This panel closes the front of a 620 × 376 mm cabinet and carries its controls. Positions are x from the centreline / height above the cabinet's lower edge.

The cover behind is 615.5 wide and 374.5 high, with 20 mm shoulders. Its front edge is 3.5 behind the panel's face. M4 threads lie 10 behind that face: on top at x 0 and ±285, on the sides at heights 25, 188 and 351. The cover's walls, 612.5 apart inside, reach the lower edge; a floor sheet lies 3 above it.

Controls:
- 22 mm buttons: −137/221, −59/221, −234/107
- timer, 45 square cut-out: 35/221
- potentiometer, M8, with a 2.6 peg 10.5 to its left: 37/162
- rocker, 22 × 28 cut-out: 171/73
- inverter, 68 × 126, fixed to the frame and standing 17 proud: 162/228

Slurry may splash it; only a tool may open it. 120 a year.

A tray shape suits a panel that must be stiff enough to press buttons on and must shed splashes. It is 1.5 mm DC01, laser-cut, folded and powder coated, with 16 mm laps on all four sides. The top and side laps go over the cover, so splashes on the front and sides run off outside the joint. Water that lies on the cover's flat top can creep under the top lap; a 3 mm foam strip inside the top and side bends, which the cover's front edge squeezes to 2, stops it. Each side has 0.75 mm of play, and the panel hangs on the cover by its top lap.

The bottom lap is 606 mm long and fits between the cover's walls, which end at the same level. It passes 1.5 mm under the floor sheet.

A press brake cannot fold a rounded corner. Top and side laps therefore stop where the 20 mm shoulders begin, and separate corners are welded in. An M6 earth stud, also separate, is welded to the panel's back at −185/176 and kept free of powder, because coated joints give no sure earth.

The nine screw holes in the laps are 5.5 mm for M4, because folding shifts them. The inverter's window is 69.5 × 127.5 mm, 0.75 mm clear all round, since the inverter stays on the frame when the panel comes off. Left open, this gap lets splashed slurry run through onto the inverter's live terminals, so a clear hood is screwed over the window. Six 5.4 mm holes, 100 apart across and 80 apart in height, take M4 clinch nuts, pressed in from the back. The hood is a separate piece, asked of the controls' designer: 80 × 140 and 30 deep inside, as the inverter's knob stands 25 proud, with a flange of 112 × 172. Its gasket is as wide as the flange and so seals round the screws too; sealing washers go under their heads. The machine must not run without the hood. Start, stop and speed have their own controls, so the keypad can stay covered in use. A 3 mm hole takes the potentiometer's peg.

The part in build123d (millimetres):

```python
"""Front panel, with its face at z = 0. Heights (y) count from the ground, 24 below the cabinet's lower edge."""

from functools import cache
from math import cos, radians, sin
from build123d import *

M5_CLEAR = 5.5
CLINCH_HOLE = 5.4  # for an M4 clinch nut
CASE_W = 620
CASE_H = 376
SHOULDER_R = 20
CASE_Z = 24  # height of the feet
CASE_TOP = CASE_Z + CASE_H
SHEET = 1.5  # also the inside bend radius
LAP, LAP_SCREW, CORNER_SCREW = 16, 10, 25
BOTTOM_LAP_L = 606  # ends 3 short of the cover's walls
TOP_SCREW_X = [side * (CASE_W / 2 - CORNER_SCREW) for side in (-1, 0, 1)]
SIDE_SCREW_Z = [CASE_Z + CORNER_SCREW, CASE_Z + CASE_H / 2, CASE_TOP - CORNER_SCREW]
CONTROL_ROW = 245
START_AT, STOP_AT, TIMER_AT = (-137, CONTROL_ROW), (-59, CONTROL_ROW), (35, CONTROL_ROW)
SPEED_AT, EMERGENCY_AT = (37, 186), (-234, 131)
ROCKER_AT, INVERTER_AT = (171, 97), (162, 252)
BUTTON_HOLE = 22.3
TIMER_HOLE = 45
SPEED_HOLE = 8.3
PEG_X, PEG_HOLE = -10.5, 3  # keeps the potentiometer from turning
INVERTER_W = 68
INVERTER_H = 126
INVERTER_HOLE = (INVERTER_W + 1.5, INVERTER_H + 1.5)
HOOD_SCREWS = [(x, y) for x in (-50, 50) for y in (-80, 0, 80)]  # from the window's middle; the clear hood keeps slurry out of its gap
ROCKER_HOLE = (22, 28)
CUT = Mode.SUBTRACT
UNDER = (Align.CENTER, Align.CENTER, Align.MAX)


def polar(radius, angle):
    return radius * cos(radians(angle)), radius * sin(radians(angle))


def level(z, up=1):
    """A face at height z that looks up, or down."""
    return Pos(0, 0, z) if up > 0 else Pos(0, 0, z) * Rot(0, 180, 0)


def drill(face, points, diameter, depth):
    with Locations(face), Locations(*points):
        Cylinder(diameter / 2, depth, align=UNDER, mode=CUT)


def flange_section(plane):
    """A panel's bend and lap: x runs outward from where the bend begins, y toward the panel's face."""
    with BuildSketch(plane) as sketch:
        with Locations((0, -2 * SHEET)):
            Circle(2 * SHEET)
            Circle(SHEET, mode=CUT)
            Rectangle(2 * SHEET, 2 * SHEET, align=Align.MIN, mode=Mode.INTERSECT)
        with Locations((SHEET, -LAP)):
            Rectangle(SHEET, LAP - 2 * SHEET, align=Align.MIN)
    return sketch.sketch


@cache
def panel_tray():
    """The face, at z = 0, and its four laps."""
    bend = 2 * SHEET
    side_l = CASE_H - SHOULDER_R - bend
    side_middle = CASE_Z + bend + side_l / 2
    laps = [((CASE_W / 2 - bend, side_middle), 0, side_l), ((bend - CASE_W / 2, side_middle), 180, side_l),
            ((0, CASE_TOP - bend), 90, CASE_W - 2 * SHOULDER_R), ((0, CASE_Z + bend), 270, BOTTOM_LAP_L)]
    with BuildPart() as tray:
        with BuildSketch() as face:
            with Locations((0, CASE_Z + CASE_H / 2)):
                Rectangle(CASE_W - 2 * bend, CASE_H - 2 * bend)
            fillet(face.vertices().group_by(Axis.Y)[-1], SHOULDER_R - bend)
        extrude(amount=-SHEET)
        for middle, outward, length in laps:
            extrude(flange_section(Plane(middle, polar(1, outward), polar(1, outward - 90))), length / 2, both=True)
        drill(Plane.ZX.offset(CASE_TOP), [(-LAP_SCREW, x) for x in TOP_SCREW_X], M5_CLEAR, SHEET)  # wide holes, as the M4 screws lie across bends
        drill(Plane.YZ.offset(CASE_W / 2), [(z, -LAP_SCREW) for z in SIDE_SCREW_Z], M5_CLEAR, CASE_W)
    return tray.part


with BuildPart() as panel:
    add(panel_tray())
    drill(level(0), [START_AT, STOP_AT, EMERGENCY_AT], BUTTON_HOLE, SHEET)
    drill(level(0), [SPEED_AT], SPEED_HOLE, SHEET)
    drill(Pos(PEG_X, 0), [SPEED_AT], PEG_HOLE, SHEET)
    drill(Pos(*INVERTER_AT), HOOD_SCREWS, CLINCH_HOLE, SHEET)
    with BuildSketch():
        for at, size in ((TIMER_AT, (TIMER_HOLE, TIMER_HOLE)), (ROCKER_AT, ROCKER_HOLE), (INVERTER_AT, INVERTER_HOLE)):
            with Locations(at):
                Rectangle(*size)
    extrude(amount=-SHEET, mode=CUT)

result = panel.part
```
